In a DC supply, one output of the inverter feeds the transformer through a blocking capacitor. This link joins the inverter's terminal to the capacitor.

- Both terminals are 14 mm across with an M6 thread and face up. The capacitor's is 61 mm to the right of the inverter's and 4 mm lower.
- The current is 68 A rms at 60 kHz.
- The capacitor weighs 90 g and has no other support than this link and one more like connection at its second terminal.
- To the left, a live copper plate ends 18 mm from the inverter terminal's axis. To the right, an earthed core begins 87 mm from it, and one of the upright M5 screws that clamp the core, also earthed, 79.5 mm from it. Keep 10 mm from all three.
- Fan-cooled air, inside a closed case.
- Yearly quantity: 40.

At 60 kHz current flows mostly in the outer 0.27 mm of copper, so surface counts more than thickness. A strip of 14 x 2 mm has 32 mm of edge all round, or 32 x 0.27 = 8.6 mm² in use. Over 61 mm that is about 0.12 milliohm, and 68 A lose 0.6 W, which the moving air takes away.

The strip is laser-cut from ETP copper, bent and tumbled. Its width matches the terminals. Two shallow bends of 11° take up the 4 mm step, and both ends stay flat for 20 mm inward of their 6.6 mm holes, so they lie fully on the terminals.

Each end runs 8 mm past the centre of its hole. That leaves 10 mm to the live plate, 18 mm to the core and 10.5 mm to its clamping screw.

Even if it carried the capacitor alone, the stress at the inverter's hole would be 0.9 N x 61 / 4.9 = 11 MPa.

CAD program (CadQuery, mm):

```python
"""Rear strap. From the rear half bridge's output at the origin to the blocking capacitor."""

import math

import cadquery as cq

CLEAR = {3: 3.4, 4: 4.5, 5: 5.5, 6: 6.6, 8: 9, 10: 11, 12: 13.5}
CASE_T = 2
CARRIER_T = 8
CARRIER_Z = CASE_T + CARRIER_T
SINK = (120, 220, 45)
SINK_Z = CARRIER_Z + SINK[2]
MODULE = (106.4, 61.4, 30)
POLE_PITCH = 28
POLE_Z = SINK_Z + MODULE[2]  # tops of the inverter's terminals
INVERTER_AT = cq.Vector(-65, 235, 0)
TRANSISTORS = [INVERTER_AT - cq.Vector(0, 70, 0), INVERTER_AT]
CORE_WINDOW = 46
BARRIER_T = 2
TURN_T = 5
STRAP = (14, 2)
RESIN_WALL = 2
WINDOW_AIR = 4  # over the windings: casting and ferrite stray by 0.75, and the rest passes cooling air
WINDOW_Z = POLE_Z + 2 * (TURN_T + BARRIER_T) + WINDOW_AIR - CORE_WINDOW  # floor of the core's windows
PRIMARY_ZS = (WINDOW_Z + RESIN_WALL + STRAP[1], POLE_Z - RESIN_WALL - STRAP[1])  # the winding lies between its two straps
BLOCKER_AT = cq.Vector(24, TRANSISTORS[1].y - POLE_PITCH / 2, 0)


def edges_at(*points):
    """Selects the edges whose centres lie at these (x, z) points."""
    first, second = (cq.selectors.NearestToPointSelector((x, 0, z)) for x, z in points)
    return first + second


(width, t), reach, low = STRAP, BLOCKER_AT.x - TRANSISTORS[1].x - POLE_PITCH, PRIMARY_ZS[1] - POLE_Z

# One face follows near, the metal lies above it
near = [(-8, 0), (20, 0), (reach - 20, low), (reach + 8, low)]
shift = t * math.tan(math.atan2(-low, reach - 40) / 2)
far = [(-8, t), (20 + shift, t), (reach - 20 + shift, low + t), (reach + 8, low + t)]

strap = (
    cq.Workplane("XZ")
    .polyline(near + far[::-1])
    .close()
    .extrude(width / 2, both=True)
)
# Bends: the inner radius is t
strap = strap.edges("|Y").edges(edges_at(far[1], near[2])).fillet(2 * t)
strap = strap.edges("|Y").edges(edges_at(near[1], far[2])).fillet(t)

holes = (
    cq.Workplane("XY", origin=(0, 0, low))
    .pushPoints([(0, 0), (reach, 0)])
    .circle(CLEAR[6] / 2)
    .extrude(t - low)
)

result = strap.cut(holes)
```
